Design the white of a robot's eye, a shell that hides a small camera. Two per head, 40 a year. Datum: the eye's centre, with "ahead" toward the viewer.

- Eyelids sweep round it, reach in to a radius of 13.7 mm, and must never touch.
- It is glued to a carrier disc, 21.8 mm across, whose front face lies 5.3 mm ahead of the centre. The disc and the mechanism behind it enter from the rear.
- The camera is 6 mm in diameter and reaches from the disc to 10.2 mm ahead.
- An iris window, 14.5 mm across, is glued in front of the camera. Its flat back lies 10.2 mm ahead, and its front is part of a sphere of 13 mm radius.
- It turns 45° to each side with the disc, at up to 850°/s.
- Its surface is seen from half a metre.

The iris window continues a 13 mm sphere, so the shell takes the same radius and the eye looks whole. That leaves 0.7 mm to the innermost points of the lids.

Resin printing gives a smooth white surface and holds the fine steps inside. Nylon powder would look grainy at half a metre.

The shell ends 4 mm behind the centre and is open there. A 22 mm bore takes the carrier disc and stops it on a shoulder 5.3 mm ahead of the centre. From there the inside narrows in a cone to a floor 1.2 mm thick, with a 6.4 mm hole for the camera. In front of the floor, a 14.6 mm recess seats the iris.

The wall is about 0.8 mm thick beside the shoulder, where the glued disc backs it up. Around the iris it runs out to a thin edge, which the glued window supports.

The model, in CadQuery:

```python
"""Eyeball."""

import cadquery as cq

EYE_R = 13
EYE_BACK = 4
EYE_BORE = 22
EYE_SEAT = -5.3
IRIS_D = 14.6
IRIS_Y = -10.2


def turned(profile):
    """A half section (r, y) revolved about y."""
    return cq.Workplane("XY").polyline(profile).close().revolve(360, (0, 0, 0), (0, 1, 0))


ball = cq.Workplane("XZ").sphere(EYE_R)
front = cq.Workplane("XZ", origin=(0, EYE_BACK, 0)).circle(2 * EYE_R).extrude(2 * EYE_R)
inside = [
    (0, EYE_BACK),
    (EYE_BORE / 2, EYE_BACK),
    (EYE_BORE / 2, EYE_SEAT),
    (9.4, EYE_SEAT),
    (6, IRIS_Y + 1.2),
    (3.2, IRIS_Y + 1.2),
    (3.2, IRIS_Y),
    (IRIS_D / 2, IRIS_Y),
    (IRIS_D / 2, -EYE_R),
    (0, -EYE_R),
]

result = ball.intersect(front).cut(turned(inside))
```
